A barn robot's left rear mudguard is a rolled aluminium arch that needs an outer edge. The edge should keep slurry from flying out sideways, and be kind to cows that brush past.

Datum: the arch's centre and its outboard rim.
- The arch has an outside radius of 405 mm and is 4 mm thick. It runs from 5° above horizontal at the front, over the top, to horizontal behind, and then 105 mm straight down.
- The tyre's radius is 365 mm, its centre 20 mm below the arch's. Its side stands 5 mm outboard of the rim. Keep 15 mm of side clearance for caked mud.
- Loads are mud, hosing and a leaning cow.

We build 100 robots a year, with one of these on each.

The edge has to turn inward round a curve, which a press brake can't do, and a press tool isn't worth it for 100 a year. I use an extruded L-section of 6063-T6, rolled to the arch's 405 mm radius, with the last 105 mm left straight.

The section is 4 mm thick to match the arch it is welded to. It reaches 30 mm outboard, so its upright leg's inner face stands 26 mm from the rim, 21 mm clear of the tyre. The leg is 58 mm deep and ends at radius 347 mm. That is just above the tread at the top, and overlaps the tyre's side in front and behind. A 24 mm outside radius gives cows a blunt corner. Cut square, the leg's two ends would have sharp corners just where a cow brushes past. So the leg's free corner at each end is rounded to 15 mm, and the edges of both ends and along the leg to 1 mm.

Rolled edgewise, the L bends about its centroid, at radius 381.5 mm. This shortens the leg's free edge by about 34.5 / 381.5 = 9 %, where it may buckle, and stretches the outer face by 23.5 / 381.5 = 6 %. That is hard on this alloy, and is the step to prove first. The edge is powder coated after welding.

The part in build123d (millimetres):

```python
"""Left rear lip."""

from build123d import *

GUARD_R = 405
GUARD_T = 4
GUARD_START = 5
GUARD_TAIL = 105
LIP_W = 30
LIP_DEPTH = 58
LIP_R = 24
CORNER_R = 15  # the leg's free corner at each end
EDGE_R = 1
Y = Vector(0, 1, 0)
Z = Vector(0, 0, 1)


def rounded(corners):
    """A face through corners (x, y) or (x, y, radius)."""
    if sum(a[0] * b[1] - b[0] * a[1] for a, b in zip(corners, [*corners[1:], corners[0]])) < 0:
        corners = corners[::-1]
    with BuildSketch() as sketch:
        Polygon(*[c[:2] for c in corners], align=None)
        for x, y, radius in (c for c in corners if len(c) == 3):
            fillet(sketch.vertices().sort_by_distance((x, y, 0))[0], radius)
    return sketch.sketch


def folded(path, thickness, radius):
    """The section of a bent sheet: one face follows path, the metal lies to its left, and radius is inside each bend."""
    ways = [(Vector(b) - Vector(a)).normalized() for a, b in zip(path, path[1:])]
    near, far = [], []
    for point, before, after in zip(path, [ways[0], *ways], [*ways, ways[-1]]):
        turn, other = before.cross(after).Z, Vector(point) + Z.cross(before + after) * (thickness / (1 + before.dot(after)))
        radii = (radius + thickness, radius) if turn > 0 else (radius, radius + thickness)
        near.append((*point, radii[0]) if abs(turn) > 1e-6 else point)
        far.append((other.X, other.Y, radii[1]) if abs(turn) > 1e-6 else (other.X, other.Y))
    return rounded(near + far[::-1])


def lip_section():
    """Radius and width of the extruded edge."""
    return folded([(GUARD_R, 0), (GUARD_R, LIP_W), (GUARD_R - LIP_DEPTH, LIP_W)], GUARD_T, LIP_R - GUARD_T)


end = 180
tail = GUARD_TAIL
way = -1

with BuildPart() as edge:
    with BuildSketch(Plane.XZ.rotated((0, 0, GUARD_START))):
        add(lip_section())
    revolve(axis=Axis.Z, revolution_arc=end - GUARD_START)
    if tail:
        with BuildSketch(Plane.XZ.rotated((0, 0, end))):
            add(lip_section())
        extrude(amount=tail, dir=-Y)
    free_r, leg_z = GUARD_R - LIP_DEPTH, LIP_W - GUARD_T / 2
    corners = [Vector(free_r, 0, leg_z).rotate(Axis.Z, GUARD_START), Vector(-free_r, -tail, leg_z)]
    fillet([edge.edges().sort_by_distance(corner)[0] for corner in corners], CORNER_R)
    # Each of these two runs on by itself along the leg and round both ends, as far as the weld
    fillet([edge.edges().sort_by_distance((0, free_r, z))[0] for z in (LIP_W - GUARD_T, LIP_W)], EDGE_R)
    if way < 0:
        mirror(about=Plane.XY, mode=Mode.REPLACE)

result = edge.part
```
